- Fixes a hanging spray tube under a drone's motor pod.
- Datum: the pod's underside, on the tube's axis; z down.
- Pod: two M3 threads at y = ±16, in the flat ends of small bosses. Cooling fins run along y, 4.7 mm apart, and end level with the bosses.
- Tube: 16 mm outside, hanging straight down, with an M3 thread in one wall 14 mm below its top end.
- Load: crop pushes with 10 N sideways, from any direction, at a nozzle tip 282 mm below the datum and 138 mm off the tube's axis.
- The tube must come off for cleaning while this part stays on the pod.
- Fertiliser and pesticide run down it.
- 6,000 a year.

A push of 10 N at 282 mm makes 2.8 N m at the pod, and only two screws in one line resist it. The flange's width sets their load. At 26 mm wide it bears on two fins a side, and a push across that line tips it over the outer one, 10 mm away: 2,820 / 10 / 2 = 141 N a screw, easy for M3. 

Below it a boss of 23.5 mm takes the tube over 35 mm. At the boss's root the push gives 2,770 / 950 = 3 MPa, so PA6-GF30 is ample, and a moulding forms flange and socket in one piece.

The bore is 16.25 mm at its closed top and opens slightly downward, for the core's draft and easy entry. The tube stops against the flange. One M3 screw through a flat pad, 14 mm below that stop, holds the tube and sets its direction. It bears the twist of a push at the nozzle, 1,380 / 8 = 173 N, and frees the tube when undone.

CAD program (build123d, mm):

```python
"""Drop socket. The origin is the brief's datum, but z points up: the part hangs below z = 0."""

from math import radians, tan
from build123d import *

DRAFT = 1
M3_CLEAR = 3.4
FIN_BOTTOM = -26
DROP_SCREWS = [(-20, -16), (-20, 16)]
DROP_D = 16
ADD, CUT = Mode.ADD, Mode.SUBTRACT
ON_BASE = (Align.CENTER, Align.CENTER, Align.MIN)


def oblong(w, h, r=0, at=(0, 0), plane=Plane.XY):
    with BuildSketch(plane) as sketch:
        with Locations(at):
            if 2 * r >= min(w, h):
                SlotOverall(max(w, h), min(w, h), rotation=90 * (h > w))
            elif r:
                RectangleRounded(w, h, r)
            else:
                Rectangle(w, h)
    return sketch.sketch


def rod(d, a, b, mode=ADD, draft=0):
    """A round boss or hole from a to b; with draft it narrows toward b."""
    way = Vector(b) - Vector(a)
    with Locations(Plane(a, z_dir=way)):
        if draft:
            Cone(d / 2, d / 2 - way.length * tan(radians(draft)), way.length, align=ON_BASE, mode=mode)
        else:
            Cylinder(d / 2, way.length, align=ON_BASE, mode=mode)


def posts(d, places, z0, z1, mode=ADD, draft=0):
    """Upright bosses or holes from z0 to z1."""
    with Locations(*(Plane((x, y, z0), z_dir=(0, 0, z1 - z0)) for x, y in places)):
        if draft:
            Cone(d / 2, d / 2 - abs(z1 - z0) * tan(radians(draft)), abs(z1 - z0), align=ON_BASE, mode=mode)
        else:
            Cylinder(d / 2, abs(z1 - z0), align=ON_BASE, mode=mode)


def disc(d, z0, z1, mode=ADD, draft=0):
    posts(d, [(0, 0)], z0, z1, mode, draft)


def drafted(sketch, *heights, mode=ADD, draft=DRAFT):
    """Extrudes a sketch to each height, narrowing by the draft."""
    face = sketch.face()
    for height in heights:
        base = Plane(face.center(), z_dir=face.normal_at() * height)
        prism = extrude(face, abs(height), base.z_dir, mode=Mode.PRIVATE).solid()
        add(prism.draft(prism.faces().filter_by(base, reverse=True), base, draft), mode=mode)


DROP_FROM = FIN_BOTTOM - 5
DROP_SCREW = 14
DROP_SEAT = DROP_D + 0.25
DROP_PAD = DROP_D / 2 + 3.6
drilled = True

flange, length = FIN_BOTTOM - DROP_FROM, 40
with BuildPart() as socket:
    drafted(oblong(26, 42, 6), -flange)
    disc(DROP_D + 7.5, 0, -length, draft=DRAFT)
    drafted(oblong(7, 2 * DROP_PAD + 0.35), -flange - DROP_SCREW - 5, draft=0.6)
    disc(DROP_SEAT, -flange, -length, CUT, -0.55)
    posts(M3_CLEAR, [(0, y) for _, y in DROP_SCREWS], 0, -flange, CUT)
    if drilled:
        rod(M3_CLEAR, (0, 0, -flange - DROP_SCREW), (0, 20, -flange - DROP_SCREW), CUT)

result = socket.part
```
